- Job: carry one round mirror or grating in a fluorescence spectrophotometer, so that a technician can tilt and focus it.
- Optic: glass, 50 mm in diameter, 6 mm thick, 28 g. Light may meet it up to 57 degrees off its axis.
- Datum: the front face of a fixed upright stand. The optic's front must lie 23 mm ahead of it.
- Adjustment: three M3 screws come through the stand, 120 degrees apart on a 20 mm radius about the optic's axis. Their tips reach 14 mm ahead of the datum.
- A compression spring of 5.5 mm outside diameter surrounds each screw and fills the 8 mm between stand and part. Each pushes with an estimated 11 N.
- Room: the nearest surface is 29.8 mm from the optic's axis.
- Stray reflections must be kept low. One position is close to a 150 W xenon lamp.
- Quantity: 2,400 a year, four per instrument.

This is a holder that three screws pull towards a stand while three springs push it away. A round optic suits a turned part, so I turn a 55 mm aluminium disc, 12 mm thick, and anodise it black against stray light.

The recess is 50.3 mm across and 3 mm deep. That leaves 0.15 mm round the glass for elastic cement, which lets aluminium and glass expand differently. Half the optic's 6 mm edge stands proud, so the rim can't shade light arriving at 57 degrees.

The floor is 9 mm thick. With the back 8 mm from the stand, it puts the optic's face at 8 + 9 + 6 = 23 mm. The screws engage 6 mm of thread, twice their diameter, and have 3 mm left before they touch the glass.

The three threads are tapped in a jig. One screw stands 30 mm from the line through the other two, so a full turn of 0.5 mm tilts the optic by about 1 degree.

CAD program (CadQuery, mm):

```python
"""Mirror cell. Z = 0 is its back, 8 mm ahead of the stand's front face; the recess opens towards +Z."""

import cadquery as cq

ADJUST_R = 20
CELL_T = 12
CELL_FLOOR = 9

result = (
    cq.Workplane("XY")
    .circle(27.5)
    .extrude(CELL_T)
    .faces(">Z")
    .workplane()
    .circle(25.15)
    .cutBlind(CELL_FLOOR - CELL_T)
    .faces(">Z")
    .workplane()
    .polarArray(ADJUST_R, 0, 360, 3)
    .hole(3)
)
```
